- Double-acting piston of a small gripper, in an anodised, greased 16 mm bore.
- Air up to 8 bar on either side; speed up to 500 mm/s.
- It travels 10 mm between two rubber buffers, 8 mm inside and 13 outside, whose faces stand 25 mm apart.
- From a buffer, it must start as soon as air comes.
- Rod: 6 mm, its last 1 mm tapered to 5.2 at the shoulder, then an M4 stud 8 mm long. It must sit true, because it also runs in a bush in the cover.
- The rod brings some side load.
- The fitter reaches the piston only from the rear, through the bore. The rod is kept from turning.
- Yearly need: 1,000.

Buffers 25 mm apart and 10 mm of travel leave a piston 15 mm long. It is turned from aluminium bar, which keeps the moving mass low.

Metal must not touch the bore, so the body is 15.7 across. An acetal guide ring in a 4.15 mm groove takes the side load. One 12 x 2 O-ring seals both ways; its groove is 12.6 at the root, which squeezes the cord by 15 %.

A 6 mm pilot, 3 deep, centres the rod, and the M4 thread behind it only pulls. Pilot, thread and grooves are cut in one chucking. The thread is blind, so no air leaks along it.

Each face has two 3.2 mm holes at a radius of 5.25. They reach past both edges of a seated buffer, so air gets to the middle of the face at once. Those at the rear also take the pin driver that screws the piston on.

The model, in CadQuery:

```python
"""Piston, standing on its rod side: z = 0 is the face that takes the rod, and the piston's rear is up."""

import cadquery as cq

EASY = 0.1  # the guide ring's play in the bore, which is not cut in line with the rod's bush
EDGE = 0.3
BORE_D = 16
ROD_D = 6
BUFFER_D = 13
BUFFER_BORE = 8
PISTON_D, PISTON_LENGTH = 15.7, 15
WEAR_AT, WEAR_WIDTH, WEAR_WALL = 3.5, 4.15, 1.5
WEAR_ROOT = BORE_D - EASY - 2 * WEAR_WALL
SEAL_AT, SEAL_WIDTH, SEAL_ROOT = 10, 2.65, 12.6
THREAD_D, THREAD_PITCH, THREAD_DEPTH, THREAD_DRILLED = 4, 0.7, 12.1, 13.3  # the tap drill goes on to the drilled depth
PILOT_DEPTH, PILOT_MOUTH = 3, 6.4
BYPASS_D, BYPASS_DEPTH = 3.2, 1.5  # spanner holes that also let air past a seated buffer
BYPASS_R = (BUFFER_D + BUFFER_BORE) / 4


def groove(root_d, start, width):
    """The ring to cut for a square groove round a turned piece."""
    return cq.Workplane("XY", origin=(0, 0, start)).circle(BORE_D).circle(root_d / 2).extrude(width)


piston = (
    cq.Workplane("XY")
    .circle(PISTON_D / 2)
    .extrude(PISTON_LENGTH)
    .faces("<Z or >Z")
    .edges()
    .chamfer(EDGE)
    .cut(groove(WEAR_ROOT, WEAR_AT, WEAR_WIDTH))
    .cut(groove(SEAL_ROOT, SEAL_AT, SEAL_WIDTH))
)

# Tapped hole, at the major diameter, and the rod's pilot
piston = (
    piston.faces("<Z")
    .workplane(origin=(0, 0, 0))
    .hole(THREAD_D - THREAD_PITCH, THREAD_DRILLED)
    .faces("<Z")
    .workplane(origin=(0, 0, 0))
    .hole(THREAD_D, THREAD_DEPTH)
    .faces("<Z")
    .workplane(origin=(0, 0, 0))
    .cskHole(ROD_D, PILOT_MOUTH, 90, PILOT_DEPTH)
)

for end in ("<Z", ">Z"):
    piston = (
        piston.faces(end)
        .workplane(origin=(0, 0, 0))
        .pushPoints([(BYPASS_R, 0), (-BYPASS_R, 0)])
        .hole(BYPASS_D, BYPASS_DEPTH)
    )

result = piston
```
